In a rotor gearbox this shaft takes the drive from a bevel wheel and passes it to four planets, at 4.5 kN m and 2,280 rpm, with 5.5 kN m at peak. Measured up the shaft from the bevel gears' apex, a 50 × 80 × 16 roller bearing sits at −136 to −120 mm, a spacer tube with its shim at −120 to 75, the wheel's hub at 75 to 145 with a 28-tooth spline of module 2, a 60 × 95 × 23 taper bearing at 145 to 168, and the planets at 182 to 243.5, each with 24 teeth of module 4 on a 192 mm circle. It runs in oil spray, the lathe takes 1 m, and two an aircraft make 24 a year.

A 4:1 stage with these planets wants a sun of 24 teeth, 96 mm on the pitch circle. I make it in one piece with the shaft, so no joint has to fit inside so small a gear.

Each mesh carries 4,500 / 0.048 / 4 = 23 kN on 61 mm of face. That calls for case-hardened teeth, hence 16MnCr5: turned, hobbed, hardened and ground. The teeth are 63 mm long, a little more than the planets.

Below the gear each seat is smaller than the one above it: a 70 mm shoulder, the 60 mm seat, the 59.6 mm spline and the 50 mm seat. The bearings and wheel therefore slide on from one end, and a nut on an M50 × 1.5 thread clamps them against the shoulder. The whole shaft is 395 mm long.

The shaft's weakest section under torque is the 50 mm neck above the spline, where the hob runs out: 224 MPa of shear at peak torque.

CAD program (CadQuery, mm):

```python
"""Sun shaft."""

import math
import cadquery as cq

GRIP = 0.02
PLANET_MODULE = 4
SUN_TEETH = 24
BACKLASH, SPLINE_PLAY = 0.25, 0.06
SPLINE_MODULE, HUB_SPLINE = 2, 28  # numbers of teeth
NECK_Z = 145
PLANET_Z = 182
LOWER_END = [(0, -152), (50, -152), (50, -139), (47.6, -139), (47.6, -134), (50 + GRIP, -134), (50 + GRIP, 80), (59.6, 80), (59.6, 129), (50, 129), (50, NECK_Z), (60 + GRIP, NECK_Z), (60 + GRIP, 168), (70, 168)]
SUN_SHAFT = [*LOWER_END, (70, PLANET_Z - 2), (104, PLANET_Z - 2), (104, 243), (0, 243)]


def cos(a):
    return math.cos(math.radians(a))


def sin(a):
    return math.sin(math.radians(a))


def polar(r, a):
    return r * cos(a), r * sin(a)


def chamfered(profile, size=0.8):
    """A turned profile as (radius, z), with its square outer corners broken."""
    points, out = [cq.Vector(d / 2, z) for d, z in profile], []
    for a, p, b in zip(points[-1:] + points, points, points[1:] + points[:1]):
        into, on = p - a, b - p
        if p.x and into.normalized().cross(on.normalized()).z > 0.999 and min(into.Length, on.Length) > 0.9:
            c = min(size, into.Length / 2.5, on.Length / 2.5)
            out += [p - into.normalized() * c, p + on.normalized() * c]
        else:
            out.append(p)
    return [(p.x, p.y) for p in out]


def half_tooth(module, teeth, r, play, pressure=20):
    """Half the angle, in degrees, that an involute tooth fills at radius r."""
    involute = lambda a: math.tan(a) - a
    base = module * teeth / 2 * cos(pressure)
    return math.degrees((math.pi / 2 - play / module) / teeth + involute(math.radians(pressure)) - involute(math.acos(min(1, base / r))))


def tooth_spaces(module, teeth, z0, z1, play=BACKLASH):
    """What a hob takes from a blank; a tooth stays on +x."""
    pitch = module * teeth / 2
    flank = [(r, half_tooth(module, teeth, r, play)) for r in (pitch + height * module for height in (-1.25, -0.75, 0.1, 1.05))]
    root, half = flank[0]
    if math.radians(180 / teeth - half) * root - 0.33 * module - play / 2 > 0.6:  # the hob's round corner leaves a fillet
        flank[:1] = [(root + rise * module, half + math.degrees(width * module / root)) for rise, width in ((0, 0.3), (0.15, 0.12))]
    spaces = cq.Workplane("XY", origin=(0, 0, z0)).circle(pitch + 2 * module)
    for k in range(teeth):
        rise, fall = ([polar(r, k * 360 / teeth + way * a) for r, a in flank] for way in (-1, 1))
        spaces = spaces.lineTo(*rise[0]) if k else spaces.moveTo(*rise[0])
        for point in rise[1:-2]:
            spaces = spaces.lineTo(*point)
        spaces = spaces.threePointArc(rise[-2], rise[-1]).lineTo(*fall[-1]).threePointArc(fall[-2], fall[-3])
        for point in fall[-4::-1]:
            spaces = spaces.lineTo(*point)
    return spaces.close().extrude(z1 - z0)


result = (
    cq.Workplane("XZ")
    .polyline(chamfered(SUN_SHAFT))
    .close()
    .revolve(360, (0, 0, 0), (0, 1, 0))
    .cut(tooth_spaces(SPLINE_MODULE, HUB_SPLINE, 80, 129, SPLINE_PLAY))
    .cut(tooth_spaces(PLANET_MODULE, SUN_TEETH, PLANET_Z - 2, 243))
)
```
